A camera must look out of a kiosk's overhanging brow at customers' faces, 15 degrees above level, though the brow itself faces 17.2 degrees below level. The shell is 4 mm thick there, with a 34 mm hole and no place for visible screws; a clear window, 33.5 mm across and 2 mm thick, closes the hole flush with the outside, and the camera sees 80 by 52 degrees and has an M16 barrel 34 mm long, a bezel 19 mm across and 2 mm high, and a ring nut behind. Camera and lead weigh next to nothing, the kiosk works indoors, and 60 seats are needed a year.

The camera has to stand 15 + 17.2 = 32.2 degrees off the brow's normal. That oblique seat in a small body is simple to print in PA12, and 60 a year don't call for a mould. It is dyed black against reflections behind the window.

A 33.5 mm spigot finds the shell's hole and ends 2 mm below the outside, as a ledge for the window. Behind the shell, an 84 x 44 mm flange, 3 mm thick, gives room for a foam tape disc on each side, so no screw is needed. The flange's long edge also shows which way is level.

The camera's seat lies 9.5 mm deep and 5 mm below the hole's centre, so that its tilted axis crosses the middle of the window. The mouth widens from 20.5 to 29 mm for the view. The barrel passes a 16.5 mm hole in 8 mm of material, and the nut clamps on a flat back.

The part in CadQuery (millimetres):

```python
"""Camera seat. Tilts the camera up behind the overhanging brow. Its spigot finds the opening, and its flange is taped on with the long edge level."""

import cadquery as cq

TOWER_WALL = 4
CAMERA_OPENING = 34
CAMERA_PANE = (33.5, 2)
CAMERA_AIM, CAMERA_AT = 15, (-5, -9.5)  # above level, at a user's face; its bezel's seat, up the brow and out of it
CAMERA_THREAD = 16
CAMERA_BEZEL = (19, 2)
CAMERA_FLANGE = (84, 44, 3)
CAMERA_BOSS = (28, 8)
CAMERA_MOUTH = 29
SCREEN_LEAN = 8.8
BROW_ANGLE = 26
TAPE = (20, 1.5)
TAPE_SQUEEZE = 0.25

CAMERA_SEAT = cq.Workplane("XY", origin=(0, *CAMERA_AT)).transformed(
    rotate=(SCREEN_LEAN - BROW_ANGLE - CAMERA_AIM, 0, 0)
)
CAMERA_FOOT = TOWER_WALL + TAPE[1] - TAPE_SQUEEZE

back = CAMERA_SEAT.workplane(offset=-CAMERA_BOSS[1])

flange = (
    cq.Workplane("XY", origin=(0, 0, -CAMERA_FOOT))
    .rect(*CAMERA_FLANGE[:2])
    .extrude(-CAMERA_FLANGE[2])
    .edges("|Z")
    .fillet(8)
)
boss = (
    cq.Workplane("XY", origin=(0, 0, -CAMERA_FOOT - 1))
    .circle((CAMERA_OPENING + 4) / 2)
    .copyWorkplane(back)
    .circle(CAMERA_BOSS[0] / 2)
    .loft()
)
spigot = (
    cq.Workplane("XY", origin=(0, 0, -CAMERA_PANE[1]))
    .circle(CAMERA_PANE[0] / 2)
    .extrude(CAMERA_PANE[1] - CAMERA_FOOT)
)
mouth = (
    cq.Workplane("XY", origin=(0, 0, -CAMERA_PANE[1]))
    .circle(CAMERA_MOUTH / 2)
    .copyWorkplane(CAMERA_SEAT)
    .circle((CAMERA_BEZEL[0] + 1.5) / 2)
    .loft()
)
thread = (
    cq.Workplane(CAMERA_SEAT.plane)
    .circle((CAMERA_THREAD + 0.5) / 2)
    .extrude(-CAMERA_BOSS[1])
)

result = flange.union(boss).union(spigot).cut(mouth).cut(thread)
```
